Three circuit boards hang under the flat belly of a 120 mm wide camera arm and need a removable enclosure, 150 a year, for indoor use. Measure from the front connector panel's face and from the belly. Boards and leads reach 44 mm down. The arm's sides have M3 threads 18, 95 and 172 mm back and 8 mm above the belly. The panel closes the front; its side flanges, 120 mm across, have M3 threads 11 mm back, 12 and 34 mm below the belly. Three terminal plugs, 8.4 mm wide, leave to the rear on the centreline and 30 mm to each side, between 8.6 and 19.6 mm below the belly; their sockets end 187 mm back. A technician must reach every connector from below without disconnecting anything from the enclosure itself.

Nothing may be wired to it, so it is a plain tray: floor, two sides and a back, folded from one piece of 1.52 mm 5052 sheet. It carries no load beyond itself.

It is 190 mm long, which puts the back's inner face 1.5 mm behind the terminal sockets, and 48 mm deep below the belly, which leaves 2.5 mm under the lowest lead. The sides rise 14 mm past the belly and lap over the arm, where six M3 screws hold them; four more go into the panel. Inside it is 120.6 mm wide, so 0.3 mm a side takes up welding, bending and paint.

The back is folded first, then the sides. Its lower corners are relieved so that the bends do not tear, and a gap of about 1 mm at each side needs no weld. Three 12 × 13.4 mm windows pass the terminal plugs. They are closed at the top, so those plugs are pulled before the tray comes down.

The part in CadQuery (millimetres):

```python
"""Box tray. A plain cover: nothing is wired to it.

x runs to the rear, with the connector panel's face at x = 32; z = 0 is the floor's underside and the belly lies at z = 48.
"""

import cadquery as cq

THIN, THIN_BEND = 1.52, 1.6  # covers
SKIN = 3.04
CLEAR = {3: 3.4, 4: 4.5, 5: 5.5, 6: 6.6, 8: 9}  # ISO 273 medium
ARM_W = 120
COVER_PLAY = 0.3  # a side, for welding, bending and powder
LAP_HALF = ARM_W / 2 + COVER_PLAY + THIN
SIDE_SCREW_UP = 8
BOX_S, BOX_DEPTH, BOX_LAP = (32, 222), 48, 14
BOX_SCREW_S = (50, 127, 204)
PANEL_SCREW_S = 11
PANEL_SCREW_N = (-34, -12)
STANDOFF_H = 10
BOARD_N = SKIN - STANDOFF_H  # the boards hang from the belly, parts down, so that every plug lies open with the tray off
TERMINAL_Y = (-30, 30, 0)
TERMINAL_W = 9


def trough(half_width, bottom, radius):
    """A block as long as the tray, with its two lower long edges rounded."""
    return (
        cq.Workplane("XY", origin=(front, 0, bottom))
        .box(back - front, 2 * half_width, BOX_DEPTH + BOX_LAP, centered=(False, True, False))
        .edges("|X and <Z")
        .fillet(radius)
    )


front, back = BOX_S
fold = THIN + THIN_BEND
relief = fold + THIN

# The cover laps over both sides of the arm
tray = trough(LAP_HALF, 0, fold).cut(trough(LAP_HALF - THIN, THIN, THIN_BEND))

# corner reliefs
tray = tray.cut(
    cq.Workplane("XY", origin=(back - relief, 0, 0))
    .box(relief, 2 * ARM_W, relief, centered=(False, True, False))
)

# Rear bend and wall
rear_bend = (
    cq.Workplane("XZ")
    .moveTo(back - 2 * relief, 0)
    .lineTo(back - fold, 0)
    .threePointArc((back - fold + fold * 0.5**0.5, fold - fold * 0.5**0.5), (back, fold))
    .lineTo(back, 2 * relief)
    .lineTo(back - THIN, 2 * relief)
    .lineTo(back - THIN, fold)
    .threePointArc(
        (back - fold + THIN_BEND * 0.5**0.5, fold - THIN_BEND * 0.5**0.5),
        (back - fold, THIN),
    )
    .lineTo(back - 2 * relief, THIN)
    .close()
    .extrude(ARM_W / 2 - fold, both=True)
)
rear_wall = cq.Workplane("XY", origin=(back - THIN, 0, relief)).box(
    THIN, ARM_W - 1.6, BOX_DEPTH - 0.5 - relief, centered=(False, True, False)
)
tray = tray.union(rear_bend).union(rear_wall)

# Terminal openings
terminal_bottom, terminal_top = BOX_DEPTH + BOARD_N - 14, BOX_DEPTH + BOARD_N - 0.6
for y in TERMINAL_Y:
    tray = tray.cut(
        cq.Workplane("XY", origin=(back - THIN, y, terminal_bottom))
        .box(THIN, TERMINAL_W + 3, terminal_top - terminal_bottom, centered=(False, True, False))
        .edges("|X")
        .fillet(1)
    )

# Screw holes through both sides
screws = [(s, BOX_DEPTH + SIDE_SCREW_UP) for s in BOX_SCREW_S] + [(front + PANEL_SCREW_S, BOX_DEPTH + n) for n in PANEL_SCREW_N]
tray = tray.cut(
    cq.Workplane("XZ").pushPoints(screws).circle(CLEAR[3] / 2).extrude(ARM_W, both=True)
)

result = tray
```
